One of a drone's two nose shoulders holds sensor cameras in a lower pan, and needs a lid that keeps rain off them and carries over a third of a 200 g camera mount, whose weight lies well forward: about 1.7 N at full thrust. Take x from the aircraft's middle, y back from the nose face and z up from the pan's edge, in mm: that edge runs from x 49 to 76 at the nose and from 44.7 to 80.3 at y 81.7, where the hull begins and camera leads pass through. Screw bosses 4.4 across, for 2.2 mm screws, end at z -13 at 69/55 and 55/73. A window 19 wide, centred on x 62.5, shows 3.5 above the edge, a 6.35 mm aerial jack crosses the outer edge at y 74, and the mount's bracket sits level at z 14 on a 7 x 12 foot, from x 65.5 to 72.5 and y 2 to 14, with an M2.5 screw at 67.5/8 that dealers undo. We need 3,000 a year.

I mould this lid in PC-ABS with a 1.5 mm wall. It opens along z, so the window and the jack are simply notches in its lower edge, and no slide is needed. The end toward the hull stays open for the leads.

The pan's bosses end 13 mm below the edge, so two wells reach down to them. Each fits 1 mm over its boss, which locates the lid.

The roof slopes up toward the hull, but the bracket must sit level. A raised seat gives it a flat at z 14, and a ledge 1.5 mm high behind it keeps the bracket square while its single screw is tightened. That screw will be undone in service, so a boss below the seat has a 3.5 mm hole, 5.4 mm deep, for a metal insert.

The part in OpenSCAD (millimetres):

```openscad
// Left shoulder lid.
//
// x is the brief's; the nose face is at y = -179 here, and the pan's edge at z = 60.

$fn = 64;

WALL = 1.5;  // moulded shells
RIB = 1;  // at its tip
DRAFT = 1;
RIB_DRAFT = 0.6;
SHUT_OFF = 4;  // where a mould's halves meet steel on steel
SEAM_GAP = 0.3;
BOSS_D = 4.4;
CLEAR_D = 2.5;
WELL_D = 4.8;
SEAM_Z = 60;
FLOOR_Z = SEAM_Z - 8;
ROOF_Z = 102;
NOSE_Y = -179;
FRONT_Y = -97;
WING_X = 80;
BLEND = 2;
SHOULDER_X = 62.5;
// plan: x, y, heading; other facets: x, y, z, heading, rise
SHOULDER_PLAN = [[0, NOSE_Y, -90], [76, NOSE_Y, -3], [49, NOSE_Y, 183]];
SHOULDER_ABOVE = [[0, NOSE_Y, 72, -90, 85], [49, NOSE_Y, 64, 180, 45], [0, FRONT_Y + 10, 0, 90, 0]];
SHOULDER_SHUT = [[WING_X, FRONT_Y, SEAM_Z, 20, SHUT_OFF], [0, FRONT_Y + 5, SEAM_Z, 90, SHUT_OFF]];  // the inner edge of a lid's open end leans
WINDOW_W = 19;
WINDOW_H = 10.5;
WINDOW_Z = 58.3;
SHOULDER_SCREWS = [[69, -124], [55, -106]];
SHOULDER_JOINT_Z = 47;
COAX_Y = -105;
SMA_D = 6.35;
DAMPER_Y = -171;
BRACKET_L = 12;
BRACKET_X = 67.5;
BRACKET_FOOT_W = 10;
BRACKET_Z = 74;
eps = 0.01;

function normal(f) = [cos(f[4]) * cos(f[3]), cos(f[4]) * sin(f[3]), sin(f[4])];

// How far a point stands out from a facet.
function height_over(f, p) = normal(f) * (p - [f[0], f[1], f[2]]);

// The point where three facets meet, each moved in by inset.
function meet(a, b, c, inset) =
    let (
        na = normal(a), nb = normal(b), nc = normal(c),
        da = -height_over(a, [0, 0, 0]) - inset,
        db = -height_over(b, [0, 0, 0]) - inset,
        dc = -height_over(c, [0, 0, 0]) - inset
    )
    (da * cross(nb, nc) + db * cross(nc, na) + dc * cross(na, nb)) / (na * cross(nb, nc));

// The corners of the block that the facets bound, each facet moved in by inset.
function corners(facets, inset) = [
    for (i = [0 : len(facets) - 3], j = [i + 1 : len(facets) - 2], k = [j + 1 : len(facets) - 1])
        let (a = facets[i], b = facets[j], c = facets[k])
        if (abs(normal(a) * cross(normal(b), normal(c))) > 1e-6)
            let (p = meet(a, b, c, inset))
            if (max([for (f = facets) height_over(f, p)]) < 1e-6 - inset) p
];

// The drafted walls that run up from a plan at the seam.
function from_seam(plan) = concat(
    [for (p = plan) [p[0], p[1], SEAM_Z, p[2], DRAFT]],
    [[0, 0, FLOOR_Z, 0, -90]]
);

// A block trimmed to its facets, edges blended above its floor; with a wall, the room inside it.
module faceted(facets, wall = 0) {
    r = BLEND - wall;
    sides = wall > 0 ? 24 : 48;
    hull()
        for (p = corners(facets, BLEND))
            translate(p)
                if (p[2] < FLOOR_Z + BLEND + eps)
                    cylinder(h = eps, r = r, $fn = sides);
                else
                    sphere(r, $fn = sides);
}

// All that lies outside a facet moved in by inset.
module beyond(f, inset = 0) {
    translate([f[0], f[1], f[2]])
        rotate([0, 90 - f[4], f[3]])
            translate([-300, -300, -inset])
                cube(600);
}

// A boss or core pin along z, d across at its tip and wider toward its root above.
module taper(x, y, root, tip, d) {
    translate([x, y, tip])
        cylinder(h = root - tip, r1 = d / 2, r2 = d / 2 + (root - tip) * tan(RIB_DRAFT));
}

// A rib, pad or core blade along z, width by length at its tip and larger toward its root below.
module wedge(x, y, root, tip, width, length, draft = RIB_DRAFT) {
    spread = 2 * (tip - root) * tan(draft);
    translate([x, y, root])
        linear_extrude(height = tip - root, scale = [width / (width + spread), length / (length + spread)])
            square([width + spread, length + spread], center = true);
}

module shoulder_body(wall = 0) {
    faceted(concat(from_seam(SHOULDER_PLAN), SHOULDER_ABOVE, wall > 0 ? SHOULDER_SHUT : []), wall);
}

// A lid's screw well; its foot fits over the boss that ends at seat.
module tower(x, y, seat) {
    difference() {
        taper(x, y, ROOF_Z + 2, seat - 1, WELL_D + 2 * RIB + 0.2);
        translate([x, y, seat - 1 - eps]) cylinder(h = 1 + eps, r = BOSS_D / 2 + 0.15);
        translate([x, y, seat - eps]) cylinder(h = WALL + 2 * eps, d = CLEAR_D);
    }
}

module well_pins(screws, seat) {
    for (s = screws)
        taper(s[0], s[1], ROOF_Z + 4, seat + WALL, WELL_D);
}

// The upper half of a forward window, cut up from the seam.
module window_notch(x) {
    wedge(x, NOSE_Y, SEAM_Z - 1, WINDOW_Z + WINDOW_H / 2, WINDOW_W - 0.5, 4, draft = 3);
}

// A bulkhead jack's neck, square to the outer wall.
module coax_hole() {
    wall = SHOULDER_PLAN[1];
    translate([wall[0] + (wall[1] - COAX_Y) * tan(wall[2]), COAX_Y, SEAM_Z])
        rotate([0, 90, wall[2]])
            translate([0, 0, -2])
                cylinder(h = 3, d = SMA_D);
}

module inside() {
    difference() {
        union() {
            for (s = SHOULDER_SCREWS)
                tower(s[0], s[1], SHOULDER_JOINT_Z);
            taper(BRACKET_X, DAMPER_Y, BRACKET_Z, BRACKET_Z - 6.5, 6.6);
        }
        for (i = [0, 1])
            beyond(SHOULDER_ABOVE[i], WALL / 2);
    }
}

module shell() {
    difference() {
        union() {
            shoulder_body();
            wedge(BRACKET_X, DAMPER_Y + 0.8, BRACKET_Z - 2.2, BRACKET_Z, BRACKET_FOOT_W + 1, BRACKET_L + 1.6, draft = 3);  // the damper bracket's seat
            wedge(BRACKET_X, DAMPER_Y + BRACKET_L / 2 + 0.8, BRACKET_Z - 1, BRACKET_Z + 1.5, BRACKET_FOOT_W - 2, 1.2);  // which it lies square against
        }
        shoulder_body(WALL);
        beyond([0, 0, SEAM_Z, 0, -90]);
        beyond([0, FRONT_Y - SEAM_GAP, SEAM_Z, 90, RIB_DRAFT]);
        window_notch(SHOULDER_X);
        coax_hole();
    }
}

module left_shoulder_lid() {
    difference() {
        union() {
            shell();
            inside();
        }
        well_pins(SHOULDER_SCREWS, SHOULDER_JOINT_Z);
        translate([BRACKET_X, DAMPER_Y, BRACKET_Z - 5.4])
            cylinder(h = 5.4 + eps, r = 1.75);  // for an M2.5 insert
    }
}

left_shoulder_lid();
```
